Close the magnetic circuit of a small mains transformer with a yoke across the top of its three-legged core.

Datum: the centre of the plane where the leg ends lie, z up. The centre leg is 28.6 mm wide. The outer legs run from x ±28.6 to ±42.9. All are 33.5 mm deep. The outer legs' top corners are bevelled 1.2 mm in over the last 4 mm.

The centre leg works at 1.38 T, 50 Hz, and its flux splits equally to the two sides. The joint is pulled shut and released 100 times a second and must not chatter. A label, 75 × 25.4 mm, goes on top.

The legged sheets are 0.5 mm thick and punched in facing pairs. Each pair leaves two loose strips, 14.3 × 85.8 mm. Annual need is 50,000 yokes.

Each side of the yoke carries half the centre leg's flux, so it needs half that leg's width: 14.3 mm. The strips left over from the legged sheets are exactly this size, 85.8 × 14.3 mm, so the yoke costs no extra sheet. I stack them to 33.5 mm, in M400-50A electrical steel.

The magnetic pull on the joint peaks at about 1.38² / (2 × 4π×10⁻⁷) × 1,820 mm² = 1,400 N. It closes the joint but drops to zero twice a cycle, so the yoke is clamped down and welded across both outer ends. Its lower corners are bevelled 1.2 × 4 mm. With the legs' own bevels they make a V-groove 8 mm high for the bead.

Two 5.5 mm holes sit over the middles of the outer legs, where about half of the yoke's flux has already turned down. The top stays flat for the label.

CAD program (CadQuery, mm):

```python
"""I stack."""

import cadquery as cq

TONGUE = 28.6
STACK = 33.5
LEG = TONGUE / 2
CORE_W = 6 * LEG
CORE_HOLE, HOLE_PITCH = 5.5, CORE_W - LEG
RELIEF_W, RELIEF_H = 1.2, 4  # the weld beads lie in these corners and are not drawn


def mirrored(half):
    """A whole outline from its right half."""
    return half + [(-x, y) for x, y in reversed(half)]


x = CORE_W / 2
stack = (
    cq.Workplane("XZ")
    .polyline(mirrored([(x - RELIEF_W, 0), (x, RELIEF_H), (x, LEG)]))
    .close()
    .pushPoints([(-HOLE_PITCH / 2, LEG / 2), (HOLE_PITCH / 2, LEG / 2)])
    .circle(CORE_HOLE / 2)
    .extrude(STACK / 2, both=True)
)

result = stack
```
